We need feet for the corners of an indoor drone's guard, twenty a year plus spares, since they scuff and crack. Each holds the guard's corner piece 50 mm above the floor. That piece has a flat sole 31 mm square and 2 mm thick, and below it a square spigot of 27.8 mm, 3 mm deep, with a recessed pad 1.5 mm below the sole. A 2.9 x 13 mm tapping screw comes down through the middle of the pad. A hard landing brings 51 N on each foot, or 205 N if one touches first.

The height is 50 mm but the load is small, so this is a hollow box. PETG on a filament printer is cheap enough for a part that gets broken, and tough enough to be knocked about.

Outside it matches the 31 mm sole. Walls and floor are 1.3 mm, leaving an opening of 28.4 mm that takes the spigot with 0.3 mm of play each side. The wall section is 31² − 28.4² = 154 mm², so even 205 N gives only 1.3 MPa.

The screw needs material in the middle. A 7 mm column rises to 1.5 mm below the rim, where the pad rests on it, with a 2.3 mm pilot hole 11 mm deep. A 0.9 mm rib across the box steadies the column and ends 1 mm below the spigot.

It prints upright with the open end on top, so nothing overhangs. A 0.4 mm chamfer eases the bottom edge.

The part in CadQuery (millimetres):

```python
"""Foot. A hollow block with a ribbed screw column."""

import cadquery as cq

FOOT_W, FOOT_H, FOOT_R = 31, 50, 1.5
FOOT_WALL, FOOT_RIB, FOOT_BOSS_D, FOOT_PILOT_D, FOOT_PILOT_DEPTH = 1.3, 0.9, 7, 2.3, 11
SPIGOT_H = 3
SOLE_PAD = 1.5

room = FOOT_W - 2 * FOOT_WALL
floor = cq.Workplane("XY").workplane(offset=FOOT_WALL)

cavity = floor.rect(room, room).extrude(FOOT_H - FOOT_WALL).edges("|Z").fillet(0.5)
rib = floor.rect(room, FOOT_RIB).extrude(FOOT_H - FOOT_WALL - SPIGOT_H - 1)
boss = floor.circle(FOOT_BOSS_D / 2).extrude(FOOT_H - FOOT_WALL - SOLE_PAD)
pilot = (
    cq.Workplane("XY")
    .workplane(offset=FOOT_H - SOLE_PAD)
    .circle(FOOT_PILOT_D / 2)
    .extrude(-FOOT_PILOT_DEPTH)
)

foot = (
    cq.Workplane("XY")
    .rect(FOOT_W, FOOT_W)
    .extrude(FOOT_H)
    .edges("|Z")
    .fillet(FOOT_R)
    .faces("<Z")
    .edges()
    .chamfer(0.4)
    .cut(cavity)
    .union(rib)
    .union(boss)
    .cut(pilot)
)

result = foot
```
